This shaft brings the drive of a robot's tool axis through the hub of the joint before it. An air hose, 3 mm thick, runs through its middle and must not chafe. One per robot, 200 a year.

Distances from the point where the mitre gears' axes meet:
- mitre gear, bonded on, 15 mm D-bore with its flat 6.6 mm from the axis, 12 to 23 mm, then a 0.5 mm shim
- bearing 6802 (15 × 24 × 5), 23.5 to 28.5 mm
- a 21 mm passage through the hub
- bevel wheel, same D-bore, hub from 89 to 100 mm, with up to 1 mm of shims shared between its two sides
- bearing 6901 (12 × 24 × 6), 107 to 113 mm
- flanged plastic bushes that guide the hose, pressed 4.5 mm deep into both ends of the bore: 10 mm outside at the mitre gear's end, 8 mm at the other

The wheel must have no play on its seat. Peak torque is 6 N m, reversing, at up to 720°/s. A spring preloads the bearings along the shaft.

The hose wants a wide bore and the bearings limit the outside, so the shaft is a thin tube in 42CrMo4, turned, with its seats ground.

The bore is 10 mm, reduced to 8 mm from the wheel's seat on, which leaves a 2 mm wall under the 12 mm journal. Its mouths are chamfered to lead in the bushes, which keep the hose off the steel.

Torque enters and leaves through flats 6.6 mm from the axis. The thinnest wall in its path is 1.6 mm, beside the mitre gear's flat. The stress there is about 6,000 / (2 × 120 × 1.6) = 16 MPa, so a hollow shaft is strong enough.

Between the seats the shaft is 17 mm thick. One end of that collar stops the 6802 bearing, the other takes the shims behind the wheel. The wheel's seat is 15.03 mm, a press fit against play. Circlip grooves in front of the wheel's shims and outside the end bearing keep both in place. Overall length is 104 mm.

CAD program (FreeCAD, mm):

```python
"""J6 shaft."""

import math
import FreeCAD as App
import Part
from FreeCAD import Vector

WRIST_OFFSET = 95
GRIP = 0.015  # on the radius of a press seat
SHIM = 0.5
BALL_BEARINGS = {"6001": (12, 28, 8), "6900": (10, 22, 6), "6901": (12, 24, 6), "6802": (15, 24, 5), "6902": (15, 28, 7)}
STEADY_BEARING = BALL_BEARINGS["6901"]
STEADY_SEAT = 12
WRIST_MOTOR_SPREAD = 15.5
J6_WHEEL_BACK = 21.5
MITRE_BACK = 23
J6_SHAFT_D, J6_SHAFT_BORE, FLAT = 15, 10, 6.6
SPINDLE_END = 12


def broken(points):
    """A turned profile (r, z); a third number chamfers that corner."""
    out = []
    for k, p in enumerate(points):
        near = (points[k - 1], points[(k + 1) % len(points)]) if len(p) > 2 else ()
        out += [tuple(p[i] + (q[i] - p[i]) * p[2] / math.dist(p[:2], q[:2]) for i in (0, 1)) for q in near] or [p]
    return out


def turn(profile):
    """Revolves a profile (r, z) about the z axis."""
    points = [Vector(r, 0, z) for r, z in profile]
    face = Part.Face(Part.makePolygon(points + points[:1]))
    return face.revolve(Vector(0, 0, 0), Vector(0, 0, 1), 360)


def shaft_groove(d, low, high):
    return turn([(d / 2, low), (d, low), (d, high), (d / 2, high)])


def cut_flat(low, high, at=FLAT):
    return Part.makeBox(5, 20, high - low, Vector(at, -10, low))


MITRE_SEAT = MITRE_BACK + SHIM
J6_SHAFT_BEARING = WRIST_OFFSET - MITRE_SEAT - BALL_BEARINGS["6802"][2]
J6_WHEEL_SEAT, J6_WHEEL_HUB = WRIST_OFFSET + WRIST_MOTOR_SPREAD - J6_WHEEL_BACK - SHIM, 11
J6_JOURNAL = WRIST_OFFSET + STEADY_SEAT
J6_SHAFT_FLATS, J6_SHAFT_END = [(SPINDLE_END, MITRE_SEAT), (J6_WHEEL_SEAT, J6_JOURNAL)], J6_JOURNAL + STEADY_BEARING[2] + 3
CLIP_SEAT = J6_WHEEL_SEAT + J6_WHEEL_HUB + 2 * SHIM  # the shims that aren't needed behind the wheel go in front of it
WHEEL_CLIP = (14.3, CLIP_SEAT, CLIP_SEAT + 1.1)  # DIN 471 15 x 1
JOURNAL_CLIP, JOURNAL_BORE = (11.5, J6_JOURNAL + STEADY_BEARING[2], J6_JOURNAL + STEADY_BEARING[2] + 1.1), 8  # DIN 471 12 x 1


def j6_shaft_profile():
    """Along z from the mitre gears' apex."""
    r, collar, journal = J6_SHAFT_D / 2, WRIST_OFFSET - J6_SHAFT_BEARING, STEADY_BEARING[0] / 2
    return broken([(0, SPINDLE_END), (r, SPINDLE_END, 0.3), (r, collar), (r + 1, collar), (r + 1, J6_WHEEL_SEAT), (r + GRIP, J6_WHEEL_SEAT), (r + GRIP, J6_JOURNAL, 0.3), (journal, J6_JOURNAL),
                   (journal, J6_SHAFT_END, 0.3), (0, J6_SHAFT_END)])


J6_SHAFT_WAY = [(J6_SHAFT_BORE / 2 + 0.8, SPINDLE_END), (J6_SHAFT_BORE / 2, SPINDLE_END + 0.8), (J6_SHAFT_BORE / 2, J6_WHEEL_SEAT), (JOURNAL_BORE / 2, J6_WHEEL_SEAT + 0.35),
                (JOURNAL_BORE / 2, J6_SHAFT_END - 0.3), (JOURNAL_BORE / 2 + 0.3, J6_SHAFT_END)]

shaft = turn(j6_shaft_profile())
shaft = shaft.cut(turn([(0, SPINDLE_END), *J6_SHAFT_WAY, (0, J6_SHAFT_END)]))
shaft = shaft.cut(shaft_groove(*WHEEL_CLIP))
shaft = shaft.cut(shaft_groove(*JOURNAL_CLIP))
for low, high in J6_SHAFT_FLATS:
    shaft = shaft.cut(cut_flat(low, high))

result = shaft.removeSplitter()
Part.show(result)
```
